Users of a welding robot tie their own hoses and cables to this part, near the elbow. It stands on a level steel lip, 3 mm thick, with two M4 threads 19 mm apart; taking the first as datum, with x toward the second, the lip runs from x −30 to 28 and from y −41 to 20. Two 6 mm tie holes are wanted in an upright face at y 26, one at x 23 and 79 mm above the lip, the other at x 41 and 61 mm up. A line may pull with 50 N in any direction, bare hands work round the part, and 800 are needed a year.

Two tie points stand above and beyond a small lip, so the part is an angle with a foot under the screws and a flag-shaped upright. It is laser cut from 3 mm S355, bent once and painted.

The foot is 37 mm wide and leaves both screw heads clear of the bend. The upright starts at the same width, narrows to a neck, then leans out to carry both holes on a slanted head.

A 50 N pull at the upper hole gives 50 × 79 = 3950 N·mm at the bend, or 71 MPa in a section of 37 × 3 mm. At the neck, about 23 mm wide, the stress is lower because the lever is much shorter. Thinner sheet would also hold, but 3 mm stays straight up to a pull of about 250 N.

The head's corners are rounded by 5 mm and the part is tumbled before painting, because lines rub on its edges and hands reach past them.

The part in OpenSCAD (millimetres):

```openscad
// Lead bracket. The brief's datum, the first M4 thread at the top of the lip, lies here at x 85, y 24, z 103; the axes point the same way.

$fn = 96;
eps = 0.5;

CLEARANCE = 4.5;  // M4
t = 3;
radius = 1.5 * t;  // inside the bend

LIP_TOP = 103;
LEAD_BRACKET = [[8, LIP_TOP], [50, LIP_TOP], [50, 210]];  // underside of the sheet, in y and z
LEAD_BRACKET_SPAN = [76, 150];
// with two holes for the user's own lines
LEAD_BRACKET_SHAPE = [
    [76, LIP_TOP - 1], [113, LIP_TOP - 1], [113, 140, 4], [148, 170, 5],
    [118, 206, 5], [84, 178, 5], [96, 156, 6], [76, 130, 6]
];
LEAD_BRACKET_BOLTS = [[85, 24], [104, 24]];  // x, y
LEAD_BRACKET_HOLES = [[108, 182], [126, 164]];  // x, z
LEAD_BRACKET_HOLE_D = 6;

function xy(c) = [c[0], c[1]];
function unit(v) = v / norm(v);

// Points of a corner between its neighbours, rounded by r.
function corner(before, here, after, r, steps = $fn / 4) =
    let (
        a = unit(before - here),
        b = unit(after - here),
        half = acos(a * b) / 2,
        inward = unit(a + b),
        centre = here + inward * r / sin(half),
        middle = atan2(-inward[1], -inward[0]),
        sweep = sign(cross(here - before, after - here)) * (90 - half)
    )
    [for (i = [0 : steps])
        let (angle = middle + sweep * (2 * i / steps - 1))
        centre + r * [cos(angle), sin(angle)]];

// A face from corners [u, v] or [u, v, radius].
module outline(corners) {
    n = len(corners);
    polygon([
        for (k = [0 : n - 1])
            let (c = corners[k])
            each len(c) > 2
                ? corner(xy(corners[(k + n - 1) % n]), xy(c), xy(corners[(k + 1) % n]), c[2])
                : [c]
    ]);
}

// The bent sheet, drawn in y and z and extruded along x.
module fold() {
    start = LEAD_BRACKET[0];
    bend = LEAD_BRACKET[1];
    end = LEAD_BRACKET[2];
    translate([LEAD_BRACKET_SPAN[0] - eps, 0, 0])
        rotate([90, 0, 90])
            linear_extrude(LEAD_BRACKET_SPAN[1] - LEAD_BRACKET_SPAN[0] + eps)
                outline([
                    start,
                    [bend[0], bend[1], radius + t],
                    end,
                    end - [t, 0],
                    [bend[0] - t, bend[1] + t, radius],
                    start + [0, t]
                ]);
}

// The outline of the bracket, drawn in x and z.
module shape() {
    far = LEAD_BRACKET[1][0] + eps;
    translate([0, far, 0])
        rotate([90, 0, 0])
            linear_extrude(far - LEAD_BRACKET[0][0] + eps)
                outline(LEAD_BRACKET_SHAPE);
}

difference() {
    intersection() {
        fold();
        shape();
    }

    for (p = LEAD_BRACKET_BOLTS)
        translate([p[0], p[1], LIP_TOP - eps])
            cylinder(d = CLEARANCE, h = t + 2 * eps);

    for (p = LEAD_BRACKET_HOLES)
        translate([p[0], LEAD_BRACKET[1][0] + eps, p[1]])
            rotate([90, 0, 0])
                cylinder(d = LEAD_BRACKET_HOLE_D, h = t + 2 * eps);
}
```
